- The moving plate of a warehouse vehicle's lift. Four screws raise it 60 mm, and it carries the load on a central column.
- Datum: the lift's axis, at the plate's underside.
- Column: 100 mm across, standing on the plate, centred by a 50 mm spigot and held from below by six M8 screws on a 76 mm circle.
- Lifting nuts at ±130 across and ±180 along: 32 mm body, 56 mm flange with four M5 threads on a 44 mm circle. They must find their own centres.
- Guide posts of 20 mm at ±110 and ±110, in pressed bushes of 25 mm outside with 0.15 mm of play.
- Load: 5.3 kN, its centre up to 91 mm off the axis.
- Two switches behind need a steel target 10 mm up, its face 138 mm behind the axis.
- Screws in the bed below, at ±66 and ±60, need a key from above.
- At the top of the stroke a fixed plate, the upper stop, lies 2 mm over this one. At the bottom a 13 mm screw head on the axis reaches 2 mm above this one's underside, and 4 mm at the lower stop.
- Room: 346 x 440 mm. 200 a year, and light.

The load enters in the middle and leaves at four corners, so the plate bends, and its tilt there would jam the bushes. Stiffness grows with the cube of thickness. I choose 30 mm aluminium 6061-T6, about 7.4 kg; steel of that thickness would weigh 21.

The thickness also gives each bush a long seat. Over some 32 mm, 0.15 mm of play allows a tilt of 4.7 mrad; the plate's own is estimated at 1.1, still to be tested.

The outline is 330 x 430 mm, waisted between the corners. The nuts enter from below, so the load presses on their flanges and the M5 screws only hold them. Bores of 33 mm and screw holes of 6 let the nuts float 0.5 mm.

An M8 screw head in the rear edge, 130 mm from the axis, is the switches' target. Four 13 mm holes pass the key. All but that thread is routed from one side in one set-up; the bush seats are then reamed.

CAD program (CadQuery, mm):

```python
"""Carriage."""

import math
import cadquery as cq


def sin(angle):
    return math.sin(math.radians(angle))


def cos(angle):
    return math.cos(math.radians(angle))


def four(x, y):
    return [(x, y), (-x, y), (-x, -y), (x, -y)]


def circle_of(d, count, first=0):
    return [(d / 2 * cos(first + 360 * k / count), d / 2 * sin(first + 360 * k / count)) for k in range(count)]


SIDES = (1, -1)  # right, left
PITCH = {3: 0.5, 4: 0.7, 5: 0.8, 6: 1, 8: 1.25, 10: 1.5, 12: 1.75}
CLEAR = {3: 3.4, 4: 4.5, 5: 5.5, 6: 6.6, 8: 9, 10: 11, 12: 13.5}
BED_SCREWS = [(s * 66, y) for s in SIDES for y in (-185, -60, 60, 205)]
JACKS, POSTS = four(130, 180), four(110, 110)
NUT_D = 32
NUT_SCREWS = circle_of(44, 4, 45)
NUT_SINK_D = 10
NUT_SINK = 7
CARRIAGE_T = 30
CARRIAGE_EAR = 35
CARRIAGE_WAIST = (120, 130)
BUSH_D = 25
SPIGOT_D = 50
COLUMN_SCREWS = circle_of(76, 6)
FLAG_M = 8
FLAG_UP = 10


def blind_tap(plane, part, m, depth):
    return (
        part.copyWorkplane(plane)
        .moveTo(0, 0)
        .circle(m / 2)
        .cutBlind(-depth)
        .moveTo(0, 0)
        .circle(round(m - PITCH[m] + 0.01, 1) / 2)
        .cutBlind(-(depth + 3 * PITCH[m]))
    )


def round_each(centres, pattern):
    return [(x + u, y + v) for x, y in centres for u, v in pattern]


def all_round(quarter):
    half = quarter + [(-u, v) for u, v in reversed(quarter)]
    return half + [(-u, -v) for u, v in half]


NUT_HOLES = round_each(JACKS, NUT_SCREWS)
KEY_WAYS = [(x, y) for x, y in BED_SCREWS if abs(y) < CARRIAGE_WAIST[1]]  # for the driver
FLAG = cq.Workplane("XZ", origin=(0, -CARRIAGE_WAIST[1], FLAG_UP))


def make_carriage():
    """A thick plate, so that the full load tilts its bushes and nuts by little over 1 mrad."""
    (x, y), ear, (waist_x, waist_y) = JACKS[0], CARRIAGE_EAR, CARRIAGE_WAIST
    part = (
        cq.Workplane("XY")
        .polyline(all_round([(waist_x, 45), (x + ear, y - ear), (x + ear, y + ear), (x - ear, y + ear), (45, waist_y)]))
        .close()
        .extrude(CARRIAGE_T)
        .edges("|Z")
        .fillet(30)
    )
    part = (
        part.faces(">Z")
        .workplane(origin=(0, 0, CARRIAGE_T))
        .pushPoints([(0, 0)])
        .hole(SPIGOT_D + 0.3)
        .pushPoints(COLUMN_SCREWS)
        .hole(CLEAR[8])
        .pushPoints(JACKS)
        .hole(NUT_D + 1)
        .pushPoints(NUT_HOLES)
        .cboreHole(CLEAR[5] + 0.5, NUT_SINK_D, NUT_SINK)
        .pushPoints(POSTS)
        .hole(BUSH_D)
        .pushPoints(KEY_WAYS)
        .hole(13)
    )
    return blind_tap(FLAG, part, FLAG_M, 16)


result = make_carriage()
```
